The flights push grain or sand along a conveyor trough. Five of these pieces sit end to end on each pipe, welded to it and to each other, and together cover 1,575 mm.

The pipe is 60 mm in diameter. The trough's inside radius is 172.5 mm about the same axis. Pieces up to 8 mm must pass between flight and trough, and the screw can sway 6 mm. The screw is left-handed and turns at 60 rpm in both directions. It has to move 24 m³/h with the trough about a third full.

Each piece takes about 500 N, spread over its face and centred 118 mm from the axis, and 1.1 kN at starting. Sand wears the rim. We need 1,200 a year.

Five pieces over 1,575 mm make 315 mm each, and I give each piece exactly one turn. All the joints then lie in one line along the pipe. With an outside diameter of 315 mm as well, the screw moves 27 m³/h at 60 rpm and 32% fill, and leaves 15 mm to the trough.

Each piece is cut by laser from 4 mm S235 as an open flat ring, then pressed into a left-hand helix. At this volume one pressing tool serves every piece. The bore is 60.4 mm, so the flight slides along the pipe before welding, and the ends leave a 0.1 mm gap for the butt weld.

The root is the weakest line, 367 mm long. There 500 N with an 88 mm lever gives about 45 N/mm², and about 99 at starting. That leaves room for wear.

The part in CadQuery (millimetres):

```python
"""Flight."""

import cadquery as cq
from math import hypot, pi

SCREW_D = 315
PITCH = 315
FLIGHT_T = 4
FLIGHT_PLAY = 0.2  # a side, to slide over the pipe
FLIGHT_GAP = 0.1  # root gap of the butt welds
PIPE_D = 60

turns = 1

root, rim = PIPE_D / 2 + FLIGHT_PLAY, SCREW_D / 2
radii = [root * (rim / root) ** (k / 6) for k in range(7)]
upper = [(r, FLIGHT_T / 2 * hypot(1, PITCH / (2 * pi * r))) for r in radii]
lower = [(r, -z) for r, z in upper]

path = cq.Wire.makeHelix(PITCH, turns * PITCH, rim, lefthand=True)
flight = (
    cq.Workplane("XZ")
    .moveTo(*upper[0])
    .spline(upper[1:], includeCurrent=True)
    .lineTo(*lower[-1])
    .spline(lower[-2::-1], includeCurrent=True)
    .close()
    .sweep(path, isFrenet=True)
)
gaps = (
    cq.Workplane("XY")
    .pushPoints([(0, 0, 0), (0, 0, turns * PITCH)])
    .box(SCREW_D, FLIGHT_GAP, 4 * FLIGHT_T, centered=(False, True, True))
)

result = flight.cut(gaps)
```
